- A handwheel is locked by a sprung pin. This knob pulls the pin out and can park it there, so that both hands are free for the wheel.
- The pin slides in a barrel, 12 mm across flats. The barrel's end has a slot 6.2 mm wide and 5 mm deep, and across it a notch of the same width, 0.5 mm deep.
- Measured from the slot's floor, the pin's M3 thread stands 6 mm high.
- The pin can lift 5.5 mm and leaves its hole after 3.5 mm.
- The spring has 0.8 N/mm and is compressed 4 mm at rest and 9.5 mm when lifted, so it pulls back with 3 to 8 N.
- A tube runs parallel to the pin, its surface 10.5 mm from the pin's axis.
- Hands may be wet, and the room is hosed down.
- Needed: 3,000 a year.

Pull, quarter turn, let go: the knob's foot has to work with the barrel's slot and notch. It is therefore a tongue 6 mm wide, with 0.1 mm of play a side in the slot. Lifted 5.5 mm it clears the 5 mm slot. Turned by 90° it rests in the notch and holds the pin 4.5 mm out, 1 mm clear of its hole.

The tongue is 5.2 mm long, so it lands on the slot's floor before the knob's shoulder meets the barrel.

Above it an 11 mm neck flares to a 17.5 mm head. Fingers pull behind the flare, so 8 N is easy even with wet hands, and the head still passes the tube by 1.75 mm. The M3 thread is 7.5 mm deep for the pin's 6 mm, and leaves 1.5 mm of tongue on each side.

Brass C360 turns freely and does not rust. The knob is turned from bar, then the tongue's two flats are milled. The head has a shallow dish.

The model, in FreeCAD:

```python
"""Lock knob."""

import math
import FreeCAD as App
import Part
from FreeCAD import Vector

UP = Vector(0, 0, 1)
PITCH = {3: 0.5, 4: 0.7, 5: 0.8, 6: 1, 8: 1.25}
LOCK_AF = 12
LOCK_SLOT = 5
TONGUE = 6


def turned(profile):
    """Revolves corners (radius, height) about Z."""
    points = [Vector(r, 0, z) for r, z in profile]
    face = Part.Face(Part.makePolygon(points + points[:1]))
    return face.revolve(Vector(0, 0, 0), UP, 360)


def tapped(shape, size, length):
    """Cuts a hole with its drill point, and the thread at the major diameter."""
    r = round(size - PITCH[size] + 0.01, 1) / 2
    depth = length + 2 * PITCH[size]
    drill = turned([(0, 0), (r, 0), (r, depth), (0, depth + 0.6 * r)])
    thread = Part.makeCylinder(size / 2, length)
    return shape.cut(drill).cut(thread)


KNOB_PROFILE = [(5.5, 0), (5.5, 16), (8.75, 19), (8.75, 23), (7.75, 24)]
KNOB_DISH = 13

top = KNOB_PROFILE[-1][1]
knob = turned([(0, 0), *KNOB_PROFILE, (KNOB_DISH / 2, top), (0, top - KNOB_DISH / 2 * math.tan(math.radians(20)))])
for x in (TONGUE / 2, -LOCK_AF):
    knob = knob.cut(Part.makeBox(LOCK_AF - TONGUE / 2, 2 * LOCK_AF, LOCK_SLOT + 0.2, Vector(x, -LOCK_AF, 0)))
knob = tapped(knob, 3, 7.5)

result = knob
Part.show(result)
```
